Design the axle that carries one drive wheel of a 98 kg serving robot and takes its torque from a gearmotor. Measure outward from the gearmotor's mounting face.

- Gearmotor: a boss ends at 2 mm. The 12 mm shaft ends at 30 mm; its 4 mm key runs from 7 to 27 mm and stands 7.5 mm from the axis.
- Two 6004 bearings (20 x 42 x 12) fill 6 to 18 and 24 to 36 mm, with a spacer between their inner rings.
- A fixed plate with a 37 mm hole covers 36 to 39 mm. Its screw heads, 33 mm from the axis, reach 44 mm.
- Wheel: its 6 mm web starts at 58 mm, with a 25 mm centre hole and four 6.6 mm holes on a 46 mm circle. M6 x 14 screws come from outside.

The tyre, 152 mm across, is centred at 61.5 mm. It may bear 481 N, with 0.6 of that sideways. Torque peaks at 14 N m, at 63 rpm. The gearmotor must carry no wheel load. Quantity: 120 a year.

A hollow axle lets the motor shaft end inside the bearings, so the shaft brings torque and the bearings take the wheel. I turn it from C45 and blacken it.

The 20 mm journal ends in a 25 mm shoulder at 36 mm, against the outer bearing. A circlip groove at 4.7 to 6 mm holds the inner one. Journal, groove and 12 mm bore are cut in one chucking, so they run true. The keyway is broached to 7.8 mm from the axis, which clears the key by 0.3 mm.

The 62 mm flange starts at 50 mm, 6 mm beyond the screw heads. It is 8 mm thick, tapped through for the four M6 screws, and a 24.95 mm spigot centres the wheel.

At the middle of the outer bearing, 481 N at 31.5 mm gives 15 N m and the side force at the tyre's radius 22 N m. With the keyway cut, the section modulus is about 630 mm³, so the stress there is about 59 MPa.

The weakest place is at the shoulder. The 17 mm bore starts at 37 mm, which leaves only 1.8 mm of steel between its corner and the shoulder's. There the moment is still 34 N m, and a 20 x 17 mm ring has a section modulus of 375 mm³, so the stress is about 91 MPa before the sharp corners raise it. C45 yields at about 300 MPa, but this bending reverses at every turn. Before the axle is made, the 17 mm bore must start at 40 mm instead, with the 12 mm bore and the keyway run through to it. That leaves 4.3 mm, more than the journal's 4 mm wall.

The model, in build123d:

```python
"""Axle."""

from build123d import *

BEARING_ID = 20
BEARING_W = 12
BEARING_GAP = 6
BEARING_FROM = 6
CARRIAGE_T = BEARING_FROM + 2 * BEARING_W + BEARING_GAP
LEAD_IN = 0.5
SHAFT_D = 12
KEY = 4
KEYWAY_TO = 7.8
AXLE_FROM, AXLE_NECK_D, AXLE_BORE_D, AXLE_KEYED = 2.5, 25, 17, 37
JOURNAL_D, GROOVE_D, GROOVE_W = BEARING_ID + 0.01, 19, 1.3  # k6 seat; DIN 471 groove
HUB_D = 62
HUB_FROM = 50
HUB_TO = 58
SPIGOT_D = 24.95
AXLE_TO = HUB_TO + 5
WHEEL_BOLTS = [(23, 0), (0, 23), (-23, 0), (0, -23)]


def slab(plane, centres, size, amount, mode=Mode.ADD, radius=0, turn=0):
    with BuildSketch(plane) as sketch:
        with Locations(*centres):
            if radius * 2 == size[1]:
                SlotOverall(*size, rotation=turn)
            elif radius:
                RectangleRounded(*size, radius, rotation=turn)
            else:
                Rectangle(*size, rotation=turn)
    extrude(sketch.sketch, amount, dir=plane.z_dir, mode=mode)


def discs(plane, centres, d, amount, mode=Mode.ADD):
    with BuildSketch(plane) as sketch:
        with Locations(*centres):
            Circle(d / 2)
    extrude(sketch.sketch, amount, dir=plane.z_dir, mode=mode)


def holes(plane, centres, d, depth):
    discs(plane, centres, d, depth, Mode.SUBTRACT)


def turned(profile, plane=Plane.XY, mode=Mode.ADD):
    """Revolves (radius, z) corners about the plane's z."""
    with BuildSketch(Plane(plane.origin, x_dir=plane.x_dir, z_dir=-plane.y_dir)) as sketch:
        Polygon(*profile, align=None)
    revolve(sketch.sketch, Axis(plane.origin, plane.z_dir), mode=mode)


def level(z):
    return Plane.XY.offset(z)


c, r, neck, hub, spigot = LEAD_IN, JOURNAL_D / 2, AXLE_NECK_D / 2, HUB_D / 2, SPIGOT_D / 2
groove = [(r, BEARING_FROM - GROOVE_W), (GROOVE_D / 2, BEARING_FROM - GROOVE_W), (GROOVE_D / 2, BEARING_FROM), (r, BEARING_FROM)]
outside = [(r - c, AXLE_FROM), (r, AXLE_FROM + c), *groove, (r, CARRIAGE_T), (neck, CARRIAGE_T), (neck, HUB_FROM), (hub - c, HUB_FROM), (hub, HUB_FROM + c),
           (hub, HUB_TO - c), (hub - c, HUB_TO), (spigot, HUB_TO), (spigot, AXLE_TO - c), (spigot - c, AXLE_TO)]
inside = [(AXLE_BORE_D / 2, AXLE_TO), (AXLE_BORE_D / 2, AXLE_KEYED), (SHAFT_D / 2, AXLE_KEYED), (SHAFT_D / 2, AXLE_FROM + c), (SHAFT_D / 2 + c, AXLE_FROM)]
with BuildPart() as axle:
    turned(outside + inside)
    slab(level(AXLE_FROM), [(KEYWAY_TO / 2, 0)], (KEYWAY_TO, KEY), AXLE_KEYED - AXLE_FROM, Mode.SUBTRACT)
    holes(level(HUB_FROM), WHEEL_BOLTS, 6, HUB_TO - HUB_FROM)

result = axle.part
```
